Cover the sensor head on a driverless truck's post. It drops on from above over a steel tray, 190 x 210 mm, whose lips lean in by 3 degrees. Heights count from the tray's underside, distances from the lidar's upright axis at its middle. Six M4 nuts sit 16 mm up: 55 mm to each side of the middle on both flanks, 66 mm on the front. The lidar, 82 mm across, looks all round from 145 mm upward. A camera, 96 x 28, looks forward at 41 mm up, its face 98 mm in front. A lamp 100 x 24 and 14 deep shows forward at 93 mm, its back 88 mm in front. The devices give off 15 W. Indoors, 0 to 50 °C, 300 a year.

Three hundred a year suit vacuum forming: one mould, ABS with a 3 mm wall, and a router for the openings. The sides lean in by at least 3 degrees, which frees the part from the mould and matches the tray's lips. Upright corners have a 20 mm radius so that the sheet thins less there. It still thins: with a margin of 60 mm round the mould, 0.106 m² of sheet is drawn out to 0.191 m². A wall of 3 mm on average thus takes 3 x 0.191 / 0.106 = 5.4 mm, so the sheet is 6 mm thick, and the lower corners come out thinner than the roof.

The shell is 196 x 216 at the rim and 137 high, 8 mm below the lidar's view. An 84 mm hole lets the lidar through with 1 mm all round. The front stays forward as far as 61 mm up, to clear the camera's face, and then steps back so that the lamp stands about 4 mm proud.

The camera's window is 104 x 32, a little larger than the camera; the lamp's fits closely for bonding. Four slanted slots in each flank let the heat out. The screw holes are 5 mm for M4.

The part in FreeCAD (millimetres):

```python
"""Head shell."""

import math

import FreeCAD as App
import Part
from FreeCAD import Vector

SIDES = (-1, 1)
POST_TOP = 1815
HEAD_FOOT = (196, 216)
HEAD_CROWN = (168, 186)
HEAD_H = 137
HEAD_WALL = 3
HEAD_R = 20
HEAD_BAND = 30
HEAD_DRAFT = 3
HEAD_SCREW_Z = 16
HEAD_LEDGE = (61, 77)  # over the camera, the front steps back between these heights
HEAD_SCREWS = {"-X": 55, "+X": 55, "-Y": 66}  # to each side of the middle of that face
CAMERA = (96, 28, 36)
CAMERA_Z = 1856
STATUS = (100, 24, 14)
STATUS_Z = 1908
TURNS = {"-X": -90, "+X": 90, "-Y": 0}  # about z, from the front to that face


def rounded_rectangle(w, h, r):
    """A wire in XY, centred on the origin."""
    corners = ((1, 1, 0), (-1, 1, 90), (-1, -1, 180), (1, -1, 270))
    arcs = [Part.makeCircle(r, Vector(sx * (w / 2 - r), sy * (h / 2 - r), 0), Vector(0, 0, 1), a, a + 90)
            for sx, sy, a in corners]
    edges = []
    for arc, following in zip(arcs, arcs[1:] + arcs[:1]):
        edges += [arc, Part.makeLine(arc.Vertexes[-1].Point, following.Vertexes[0].Point)]
    return Part.Wire(edges)


def slot(centre, length, width, angle):
    """A face in the YZ plane, its length turned by angle from y."""
    a = math.radians(angle)
    along = Vector(0, math.cos(a), math.sin(a))
    end = along * (length / 2 - width / 2)
    tip = along * (length / 2)
    side = Vector(0, -math.sin(a), math.cos(a)) * (width / 2)
    return Part.Face(Part.Wire([
        Part.LineSegment(centre - end - side, centre + end - side).toShape(),
        Part.Arc(centre + end - side, centre + tip, centre + end + side).toShape(),
        Part.LineSegment(centre + end + side, centre - end + side).toShape(),
        Part.Arc(centre - end + side, centre - tip, centre - end - side).toShape(),
    ]))


def head_screws():
    """On the outer faces of the head's lower band."""
    places = []
    for way, x in HEAD_SCREWS.items():
        turn = App.Rotation(Vector(0, 0, 1), TURNS[way])
        tilt = App.Rotation(Vector(1, 0, 0), 90 - HEAD_DRAFT)
        face = App.Placement(turn.multVec(Vector(0, -HEAD_FOOT[way == "-Y"] / 2, 0)), turn * tilt)
        places += [face * App.Placement(Vector(s * x, HEAD_SCREW_Z, 0), App.Rotation()) for s in SIDES]
    return places


def head_body(inset, below=0):
    """The head's outside, drawn in by inset and carried on below its rim."""
    eaves = HEAD_H - 12 - inset / 3
    band = lambda z: [size - 2 * z * math.tan(math.radians(HEAD_DRAFT)) for size in HEAD_FOOT]
    taper = lambda z: [a + (b - a) * (z - HEAD_BAND) / (eaves - HEAD_BAND) for a, b in zip(band(HEAD_BAND), HEAD_CROWN)]
    low, high = HEAD_LEDGE
    sections = []
    for z, (w, d), nose, r in (
        (-below, band(-below), 0, HEAD_R),
        (HEAD_BAND, band(HEAD_BAND), 0, HEAD_R),
        (low, taper(low), (band(low)[1] - taper(low)[1]) / 2, HEAD_R),
        (high, taper(high), 0, HEAD_R),
        (eaves, HEAD_CROWN, 0, HEAD_R),
        (HEAD_H - inset, [size - 20 + 1.1 * inset for size in HEAD_CROWN], 0, HEAD_R - 8 + inset / 2),
    ):
        section = rounded_rectangle(w - 2 * inset, d + nose - 2 * inset, r - inset)
        sections.append(section.translated(Vector(0, -nose / 2, z)))
    body = Part.makeLoft(sections, True, True)
    edges = [e for e in body.Edges if e.CenterOfMass.z > HEAD_H - 20 and e.BoundBox.ZLength < 0.01]
    return body.makeFillet(9 - inset, edges)


def head_trims():
    """What the router takes from the head: the windows in (x, z), the vents in (y, z) and the lidar's hole."""
    windows = []
    for (w, h), z in (((CAMERA[0] + 8, CAMERA[1] + 4), CAMERA_Z), ((STATUS[0] + 0.4, STATUS[1] + 0.4), STATUS_Z)):
        window = rounded_rectangle(w, h, 8).rotated(Vector(0, 0, 0), Vector(1, 0, 0), 90)
        windows.append(Part.Face(window.translated(Vector(0, 0, z - POST_TOP))))
    vents = [slot(Vector(0, -52 + 16 * k, 78), 36, 6, 75) for k in range(4)]
    return windows, vents, 84


windows, vents, hole = head_trims()
part = head_body(0).cut(head_body(HEAD_WALL))
part = part.cut(Part.makeCylinder(hole / 2, 10, Vector(0, 0, HEAD_H - 10)))
for window in windows:
    part = part.cut(window.extrude(Vector(0, -HEAD_FOOT[1], 0)))
for vent in vents:
    part = part.cut(vent.translated(Vector(-HEAD_FOOT[0], 0, 0)).extrude(Vector(2 * HEAD_FOOT[0], 0, 0)))
for screw in head_screws():
    drill = Part.makeCylinder(5 / 2, 3 * HEAD_WALL, Vector(0, 0, -2 * HEAD_WALL))
    part = part.cut(drill.transformed(screw.toMatrix()))

result = part
Part.show(result)
```
